- Closes the water filler under a toy's head. A child opens and shuts it with bare fingers.
- The filler neck points down: bore 7 mm, 9.2 outside, with a small chamfer at its mouth, which lies 9.9 above the floor.
- Beside it, 11 mm from the neck's axis, the belly has a plain hole 2.6 across through a wall of about 1.2, whose underside lies some 10.5 above the floor there. Above the hole there is room up to the tank's underside, 15 above the floor.
- It must not drip in any position of the toy; the water stands some 30 mm high at most.
- It must not get lost when open.
- Pushing it in should take no more than about 10 N.
- Tap water, years of use, 100,000 a year.

A soft plug seals a moulded bore without any precision, and silicone keeps its spring in water. The body is 7.8 mm across for a 7 mm bore, so it is squeezed 0.4 a side. Solid, it would be stiff to push in. It is hollow instead, with a 4.4 mm recess open toward the water and a wall of 1.7 mm, and should go in with about 8 N, to be tested. Its end tapers to 6.4 mm to find the bore.

A cap 11 across and 1.5 thick stops on the neck's end, which leaves 8.4 mm to the floor. On one side a tab reaches out to 9 mm for a fingernail. On the other, a flat tether leads to a stud 2.6 across with a barbed head of 3.8, which snaps through the belly's hole and keeps the plug with the toy.

It is pressed in one piece from a weighed charge. The mould parts through the tether, so no flash line crosses the sealing band.

CAD program (CadQuery, mm):

```python
"""Fill plug. Z runs up the neck's axis from its mouth, which lies 9.9 above the floor; Y points to the tether's hole."""

import cadquery as cq

FILL_BORE = 7
FILL_NECK = 9.2
TETHER_Y = 11
TETHER_HOLE = 2.6
FILL_PLUG, PLUG_HOLLOW = 7.8, 4.4  # the plug is drawn free; hollow, it goes in with about 8 N


def turned(*points, y=0):
    """A body of revolution about the upright axis at y from its half section (radius, z)."""
    return cq.Workplane("XZ", origin=(0, y, 0)).polyline(points).close().revolve(360, (0, 0), (0, 1))


def strip(width, y0, y1, r):
    """A flat strip along Y with rounded corners, level with the cap's outer face."""
    return (
        cq.Workplane("XY", origin=(0, (y0 + y1) / 2, -1.5))
        .rect(width, y1 - y0)
        .extrude(1)
        .edges("|Z")
        .fillet(r)
    )


def make_fill_plug():
    cap, r, hollow, stud = FILL_NECK / 2 + 0.9, FILL_PLUG / 2, PLUG_HOLLOW / 2, TETHER_HOLE / 2
    plug = turned((0, -1.5), (cap, -1.5), (cap, 0), (r, 0), (r, 3.5), (FILL_BORE / 2 - 0.3, 5), (hollow, 5), (hollow - 0.1, 0), (0, 0))
    plug = plug.union(strip(3.2, 0, TETHER_Y + 2, r=1)).union(strip(4, -9, 0, r=1.5))  # tether and pull tab
    return plug.union(
        turned((0, -1), (stud, -1), (stud, 2.3), (stud + 0.6, 2.3), (stud + 0.6, 2.9), (0.9, 4.5), (0, 4.5), y=TETHER_Y)
    )


result = make_fill_plug()
```
